- Job: grips the root of a drone's arm tube and ties it to the two body plates.
- Datum: the tube's axis, at the middle of the clamp.
- Tube: 30 mm outside diameter.
- Plates: flat inner faces 22 mm above and below the axis. Each has two 3.6 mm holes, 19.5 mm to either side. The plates' edge lies 6 mm further out along the arm.
- Side panels leave 48.5 mm across the arm.
- Load: 620 N upward from the tube at full thrust, with vibration.
- The arm is finished on the bench and then set between the plates. The tube must already be gripped by then.
- Outdoors, in fertiliser spray.
- 1,200 a year.

The clamp must hold the tube before the plates are there, so it needs its own closing screw besides the bolts that tie it to the plates.

I mill it from 6061 flat bar as a 10 × 48 × 44 mm block that fills the gap between the plates. The bore is 30.05 mm, so the tube slides in and little closing is needed. A 2.5 mm slit runs from the bore to the underside. An M3 screw crosses it 18 mm below the axis, with its head in a 6 mm well.

Two 3.4 mm holes run through from top to bottom for the plate bolts, with 2.8 mm of metal between each hole and the bore. One of them crosses the screw's well. That is acceptable because the screw is tightened first, but it can't be reached once the bolt is in.

Under 620 N the bore bears only 620 / (30 × 10) = 2 MPa. The block is tumbled and anodised against the spray.

The model, in CadQuery:

```python
"""Root clamp."""

import cadquery as cq

CLEAR = {3: 3.4, 4: 4.5}
PITCH = {3: 0.5, 4: 0.7, 5: 0.8, 10: 1.0}
LEAD_IN, SLIP, SLIT = 0.5, 0.1, 2.5

TUBE_D = 30
HALF_GAP = 22
CLAMP_T = 10
CLAMP_HALF = 24
CLAMP_BOLT = 19.5
CLAMP_PINCH_Z, CLAMP_PINCH_HALF, CLAMP_WELL = -18, 6, 6  # its own screw shuts the clamp, before it goes between the plates

# A seat with its lead-in.
clamp = (
    cq.Workplane("XY")
    .box(CLAMP_T, 2 * CLAMP_HALF, 2 * HALF_GAP)
    .faces(">X").workplane().hole(TUBE_D + SLIP / 2)
    .faces(">X").edges("%CIRCLE").chamfer(LEAD_IN)
)

clamp = clamp.cut(
    cq.Workplane("XY", origin=(0, 0, -HALF_GAP))
    .box(CLAMP_T, SLIT, HALF_GAP, centered=(True, True, False))
)

clamp = (
    clamp.faces(">Z").workplane(origin=(0, 0, 0))
    .pushPoints([(0, CLAMP_BOLT), (0, -CLAMP_BOLT)])
    .hole(CLEAR[3])
)

pinch = cq.Workplane("XZ", origin=(0, 0, CLAMP_PINCH_Z))
well = pinch.workplane(offset=CLAMP_PINCH_HALF).circle(CLAMP_WELL / 2).extrude(CLAMP_HALF)
clearance = pinch.circle(CLEAR[3] / 2).extrude(CLAMP_PINCH_HALF)
tap_drill = pinch.circle((3 - PITCH[3]) / 2).extrude(-13)
thread = pinch.circle(3 / 2).extrude(-11.5)

result = clamp.cut(well).cut(clearance).cut(tap_drill).cut(thread)
```
